Please design the seal between a splash wall's foot and the coated deck of a benchtop plate washer. On one side salt buffer, dilute disinfectant or 70% ethanol can stand about 1 mm deep; on the other are motors and electronics.

The foot is 362 mm long. Measured from the wall's wet face toward the dry side, it curves up until 4 mm and is flat from there to 18 mm. Seven M4 screws draw it down to a 0.8 mm gap. They stand 12 mm from the wet face, at 15, 55, 95, 151, 217, 283 and 349 mm from the foot's front end.

Two motor screws also stand in the gap, 11.5 mm from the wet face, at 107.5 and 138.5 mm. Their heads are 5.7 mm across and 1.65 mm high and rise into holes in the foot. The yearly number is 1,500.

EPDM rubber withstands salt water, dilute disinfectant and ethanol. A 1 mm sheet in a 0.8 mm gap would be squeezed by 20%, enough to follow small unevenness in deck and foot, but the screws can't squeeze solid rubber that far. Gripped between two dry faces 14 mm wide, it can hardly spread. Its stiffness is then about 150 MPa, and 20% would take 0.2 x 150 x 14 x 362 = 152,000 N. Seven M4 screws at about 2,000 N each give 14,000 N, which squeezes it by about 2%, or 0.02 mm. Such a strip may leak wherever deck or foot is uneven by more than that.

The gasket is therefore closed-cell EPDM sponge, 1.5 mm thick, which the 0.8 mm gap squeezes by 47%. That takes about 0.15 MPa, or 0.15 x 14 x 362 = 760 N in all. Even if the sponge takes a set of half its 0.7 mm squeeze, it still follows 0.35 mm of unevenness. It can't hold the gap against the screws, so an M4 washer, 9 x 0.8 mm, stands round each of the seven and sets it. The wall's designer is asked to add these seven washers to the wall's fasteners.

The gasket is one strip, 362 x 17 mm, so there is no joint for liquid to find. A steel-rule die cuts outline and holes together. The strip covers the whole flat of the foot and runs 3 mm further under its bend, ending 1 mm behind the wet face.

Round the seven washers the strip has notches 9.5 mm wide. They are open to the dry edge, where closed holes would leave a web of only 18 - 12 - 4.75 = 1.25 mm. Between them and the start of the flat, 12 - 4.75 - 4 = 3.25 mm of squeezed sponge remains on the wet side. The two motor screws get 6.5 mm holes, because their heads are taller than the gap and would hold the strip off the deck. There, 4.25 mm of squeezed sponge remains.

The part in FreeCAD (millimetres):

```python
"""Wall gasket, placed as in the washer: the wall's wet face is at x = -5 and the dry side toward +x,
the foot's front end is at y = 5, and the deck's top is at z = 56."""

import FreeCAD as App
import Part
from FreeCAD import Vector

WASHER_ROOM = 9.5  # for the M4 washers, 9 x 0.8, that set the gap
DECK = 56
WALL_X, WALL_FLANGE, WALL_GASKET = -3, 16, 1.5  # the dry face; all that is wet lies left of the wall; the sponge is drawn unsqueezed
WALL_Y = (5, 110, 170, 367)
WALL_FEET = [(WALL_X + 10, y) for y in (20, 60, 100, 156, 222, 288, 354)]
BELT_X = 22
PULLEY_Y = 128
MOTOR_HOLES = [(a, b) for a in (-15.5, 15.5) for b in (-15.5, 15.5)]


def holes(points, d):
    return [Part.makeCylinder(d / 2, WALL_GASKET, Vector(x, y, DECK)) for x, y in points]


def motor_screw_holes():
    """The belt motor's two left screws sink into the wall's foot and its gasket."""
    return holes([(BELT_X + x, PULLEY_Y + y) for x, y in MOTOR_HOLES[:2]], 6.5)


def washer_notches():
    """Room for the washers round the wall's screws, open to the dry edge."""
    slots = [Part.makeBox(WALL_FLANGE, WASHER_ROOM, WALL_GASKET, Vector(x, y - WASHER_ROOM / 2, DECK)) for x, y in WALL_FEET]
    return holes(WALL_FEET, WASHER_ROOM) + slots


WALL_GASKET_X = (WALL_X - 1, WALL_X + WALL_FLANGE)

gasket = Part.makeBox(
    WALL_GASKET_X[1] - WALL_GASKET_X[0],
    WALL_Y[-1] - WALL_Y[0],
    WALL_GASKET,
    Vector(WALL_GASKET_X[0], WALL_Y[0], DECK),
)
corners = [e for e in gasket.Edges if e.BoundBox.ZLength > WALL_GASKET / 2]
gasket = gasket.makeFillet(1, corners)
gasket = gasket.cut(motor_screw_holes() + washer_notches())

result = gasket
Part.show(result)
```
